Six rudders a year are needed for a twin-finned aeroplane that lands on its belly on grass. The hinge line leans back at 52° to the ground and starts 79 mm above it; cloth tape forms the hinge and laps 36 mm onto the rudder. Above, the tail's underside is 240 mm over the start of the hinge line and rises slightly aft. The rudder swings 25° each way. Its control horn has a tongue of 7 x 2 mm, which enters 161 mm up the hinge and 29 mm behind it. A carbon tube attached later stops twist. Full deflection must be possible at 15 m/s, with 0.23 N m available at the hinge.

A flat plate is enough at this speed, so I laser-cut the rudder from 1.5 mm cedar, with a slot for the horn's tongue. It is 303 mm long at the hinge and ends 66 mm behind it, which makes 200 cm². At 15 m/s, 138 Pa over all of that, acting 33 mm behind the hinge, gives 0.09 N m, well below the 0.23 available.

The top edge is cut level, so it passes just under the tail. A square lower corner would hang down to 38 mm above the ground, because the hinge leans back. I start the trailing edge 44 mm further up, which keeps the heel at 73 mm or more, and round it to 14 mm so that grass slides off. The front edge stands 0.8 mm behind the hinge line and leaves the tape room to bend.

The model, in build123d:

```python
"""Rudder, lying flat: X runs up the hinge line from its start, Y aft from it, Z through the thickness."""

import math
from collections import namedtuple
from build123d import *

FILM = 0.025  # iron-on polyester of the light grade, 35 g/m2, drawn taut and without wrinkles
PLY = 1.5
FRAME = 5
FLAP = 1.5  # control surfaces of cedar, as heavy as 4 mm balsa
PLAY, LEAD_IN = 0.16, 0.5  # of a tab in its slot, and its chamfer
TOP_SLOPES = (90, 72, 55, 40, 28, 19, 12, 7, 3, -1, -5, -9, -13, -17, -23)
BELLY = 33  # over the floor, on the keels and their skids
TAIL_EDGE = 2  # thickness of the trailing edges
WING_TAIL = (662, 79)
Section = namedtuple("Section", "y nose tail keel top low kick")
SIDE = Section(92, (0, 118), (726, 86), BELLY, (9, 21, 15, 16, 25, 34, 47, 47, 47, 58, 78, 82, 65), (20, 28, 24, 18, 14, 18), 24)
ROOT = Section(165, (268, 110), WING_TAIL, 75, (3, 6, 9, 11, 14, 16, 19, 22, 23, 26, 24, 52, 44), (3, 3, 3, 5, 10, 36), 14)
INSIDE = SIDE.y - PLY  # half the width between the sides
HINGE_AHEAD, HINGE_BEHIND = 0.5, 0.8  # gaps on each side of a hinge line
RUDDER_POSE, ELEVATOR_POSE = 18, -5
AILERON_THROW, RUDDER_THROW, ELEVATOR_THROW = 15, 25, 20  # each way
HINGE_STRIP = (14, 0.8)  # cedar on the stabilizer's rear spar: the tapes stick on top of it and of the elevator, and the top film covers their front laps
AILERON_HORN_Y, RUDDER_HORN_AT, ELEVATOR_HORN_Y = 417, 161, 36
AILERON_HORN_BACK, RUDDER_HORN_BACK, ELEVATOR_HORN_BACK = 28.5, 29, 22  # behind the hinge
HORN_HEIGHT, HORN_RAKE, HORN_THICK, HORN_TONGUE = 20, 12, 2, 7
DOUBLER = (26, 14)  # behind each horn, across the cedar's grain
HORN_BASE, HORN_ROOT, HORN_BLADE, HORN_HOLE = (11, 7, 1), (8, 4.6), 7, 1.7  # foot; length and thickness above it; height of the thin end; hole
SERVO = (23, 12, 23)  # micro servo case: length, width, height
ARM_PLANE = 13
ARM = 12
MOUNT_X, MOUNT_DEPTH, MOUNT_BAR, MOUNT_EAR = (-13, 24), 6, 1.5, (4.8, 2)
SERVO_PLAY = 0.25
AILERON_SERVO_AHEAD, RUDDER_SERVO_AHEAD, ELEVATOR_SERVO_AHEAD = 88, 42, 48  # shafts, from the hinge
SERVO_SUNK = 6.4  # a tail servo's shaft under the film
AILERON_ROD, TAIL_ROD = 102, 58  # from pin to pin
FIN_RAKE, FIN_FOOT = 52, (782, 79)  # the rudder's hinge line
STAB_Z = 328
FIN_Y = INSIDE - FRAME / 2
RUDDER_CHORD, RUDDER_LENGTH, RUDDER_HEEL, RUDDER_HEEL_R = 66, 303, 44, 14
STAB_TAIL = 1133
REAR_SPAR = 4


def way(degrees):
    return Vector(math.cos(math.radians(degrees)), math.sin(math.radians(degrees)))


def oblong(x0, x1, y0, y1):
    return Face(Wire.make_polygon(box_points(min(x0, x1), max(x0, x1), min(y0, y1), max(y0, y1))))


def box_points(x0, x1, y0, y1):
    return [(x0, y0), (x1, y0), (x1, y1), (x0, y1)]


def slot(x, y, length, width):
    return oblong(x - (length + PLAY) / 2, x + (length + PLAY) / 2, y - (width + PLAY) / 2, y + (width + PLAY) / 2)


EAR_HOLES = (MOUNT_X[0] - MOUNT_EAR[0] / 2, MOUNT_X[1] + MOUNT_EAR[0] / 2)
POST_FOOT, MOUNT_FOOT = SERVO_SUNK - FILM - FRAME, -SERVO[1] / 2 - SERVO_PLAY - MOUNT_BAR  # from the servo's shaft


class Control:
    """A surface with its horn, pushrod and servo. Its plane stands on the hinge line at the horn: X aft, Y toward the horn."""

    def __init__(self, plane, horn, servo, rod, hand, pose, throw):
        self.plane, self.horn, self.servo, self.rod, self.hand, self.pose, self.throw = plane, horn, Vector(servo), rod, hand, pose, throw
        self.hole, self.pin = self.links(pose)

    def links(self, angle):
        """The horn's hole and the servo arm's, with the surface at that angle."""
        hole = Vector(self.horn - HORN_RAKE, HORN_HEIGHT).rotate(Axis.Z, angle)
        reach = hole - self.servo
        opening = math.acos((ARM**2 + reach.length**2 - self.rod**2) / (2 * ARM * reach.length))
        return hole, self.servo + reach.normalized().rotate(Axis.Z, math.degrees(opening)) * ARM

    def ratios(self):
        """Degrees of the servo to one of the surface, over the whole throw."""
        return [hole.cross(hole - pin).Z / (pin - self.servo).cross(hole - pin).Z for hole, pin in map(self.links, range(-self.throw, self.throw + 1))]

    def part(self, at, toward):
        return Location(self.plane) * Pos(at) * Rot(0, 0, math.degrees(math.atan2(toward.Y, toward.X))) * Rot(90 - 90 * self.hand, 0, 0)

    def case(self):
        return self.part(self.servo, Vector(-1, 0)) * Pos(0, 0, -ARM_PLANE)

    def mount(self):
        return self.case() * (Pos(0, 0, -MOUNT_DEPTH) if self.hand < 0 else Rot(180, 0, 0))

    def posts(self):
        """On a tail frame's face, under the mount's ears."""
        return [self.mount() * Pos(x, POST_FOOT, MOUNT_DEPTH / 2) * Rot(90, 0, 0) for x in EAR_HOLES]

    def arm(self):
        return self.part(self.servo, self.pin - self.servo) * Pos(0, 0, -ARM_PLANE)

    def pushrod(self):
        return self.part(self.pin, self.hole - self.pin)

    def clevises(self):
        """On the servo's arm, and on the horn."""
        return [self.pushrod(), self.part(self.hole, self.pin - self.hole)]

    def surface(self):
        return Location(self.plane) * Rot(0, 0, self.pose)

    def tube(self, diameter, along=0):
        """On the surface's hidden face, against the horn's doubler."""
        return self.surface() * Pos(self.horn - (DOUBLER[0] + diameter) / 2, -FLAP - diameter / 2, along)

    def world(self, point):
        return list(self.plane.from_local_coords(Vector(point)))

    def on_case(self, x, y, z):
        return (self.case() * Pos(x, y * -self.hand, z)).position


AILERON_HINGE = Vector(WING_TAIL) + Vector(0, TAIL_EDGE / 2) + way(TOP_SLOPES[-1]) * (HINGE_AHEAD / way(TOP_SLOPES[-1]).X)
ELEVATOR_HINGE = Vector(STAB_TAIL + HINGE_AHEAD, STAB_Z + REAR_SPAR + HINGE_STRIP[1])
AILERON_SERVO_AT = (-AILERON_SERVO_AHEAD, ROOT.keel - MOUNT_FOOT - AILERON_HINGE.Y)
STAB_TOP = STAB_Z + FRAME + FILM


def fin_plane(side):
    """On a fin's left face at the foot of its hinge: X up the hinge, Y aft, Z to the right."""
    return Plane((FIN_FOOT[0], side * FIN_Y - FRAME / 2 - FILM, FIN_FOOT[1]), x_dir=(way(FIN_RAKE).X, 0, way(FIN_RAKE).Y), z_dir=(0, 1, 0))


def span_plane(hinge, y):
    return Plane((hinge.X, y, hinge.Y), x_dir=(1, 0, 0), z_dir=(0, -1, 0))


def rudder_plane(side):
    fin = fin_plane(side)
    return Plane(fin.from_local_coords((RUDDER_HORN_AT, 0, 0)), x_dir=fin.y_dir, z_dir=-fin.x_dir)


SIDES = {"Left": -1, "Right": 1}
CONTROLS = {
    **{f"{name.lower()} aileron": Control(span_plane(AILERON_HINGE, s * AILERON_HORN_Y), AILERON_HORN_BACK, AILERON_SERVO_AT, AILERON_ROD, -s, 0, AILERON_THROW) for name, s in SIDES.items()},
    **{f"{name.lower()} rudder": Control(rudder_plane(s), RUDDER_HORN_BACK, (-RUDDER_SERVO_AHEAD, -SERVO_SUNK), TAIL_ROD, -1, RUDDER_POSE, RUDDER_THROW) for name, s in SIDES.items()},
    "elevator": Control(span_plane(ELEVATOR_HINGE, ELEVATOR_HORN_Y), ELEVATOR_HORN_BACK, (-ELEVATOR_SERVO_AHEAD, STAB_TOP - SERVO_SUNK - ELEVATOR_HINGE.Y),
                        TAIL_ROD, -1, ELEVATOR_POSE, ELEVATOR_THROW),
}
AILERON, RUDDER, ELEVATOR = (CONTROLS[name] for name in ("right aileron", "right rudder", "elevator"))


def make_horn():
    root, thick = HORN_ROOT
    with BuildPart() as horn:
        with BuildSketch():
            with Locations((-HORN_RAKE, HORN_HEIGHT)):
                Circle(2.3)
            Polygon((-root / 2, 0), (root / 2, 0), (1.8 - HORN_RAKE, HORN_HEIGHT + 1.3), (-2 - HORN_RAKE, HORN_HEIGHT - 1), align=None)
            with Locations((-HORN_RAKE, HORN_HEIGHT)):
                Circle(HORN_HOLE / 2, mode=Mode.SUBTRACT)
        extrude(amount=thick / 2, both=True)
        with BuildSketch(Plane.YZ):
            Polygon((0, thick / 2), (HORN_HEIGHT - HORN_BLADE, HORN_THICK / 2), (2 * HORN_HEIGHT, HORN_THICK / 2), (2 * HORN_HEIGHT, thick), (0, thick), align=None)
            mirror(about=Plane.XZ)
        extrude(amount=HORN_HEIGHT, both=True, mode=Mode.SUBTRACT)
        with BuildSketch(Plane.ZX):
            SlotOverall(*HORN_BASE[:2], rotation=90)
        extrude(amount=HORN_BASE[2])
        Box(HORN_TONGUE, FLAP + PLY, HORN_THICK, align=(Align.CENTER, Align.MAX, Align.CENTER))
        chamfer(horn.faces().sort_by(Axis.Y)[0].edges().filter_by(Axis.Z), LEAD_IN)
    return horn.part


horn = make_horn()

with BuildPart() as rudder:
    with BuildSketch() as sketch:
        Polygon((0, HINGE_BEHIND), (RUDDER_LENGTH, HINGE_BEHIND), (RUDDER_LENGTH + RUDDER_CHORD / math.tan(math.radians(FIN_RAKE)), RUDDER_CHORD), (RUDDER_HEEL, RUDDER_CHORD), align=None)
        fillet(sketch.vertices().group_by(Axis.Y)[-1].sort_by(Axis.X)[0], RUDDER_HEEL_R)
        add(slot(RUDDER_HORN_AT, RUDDER.horn, HORN_THICK, HORN_TONGUE), mode=Mode.SUBTRACT)
    extrude(amount=FLAP)

result = rudder.part
```
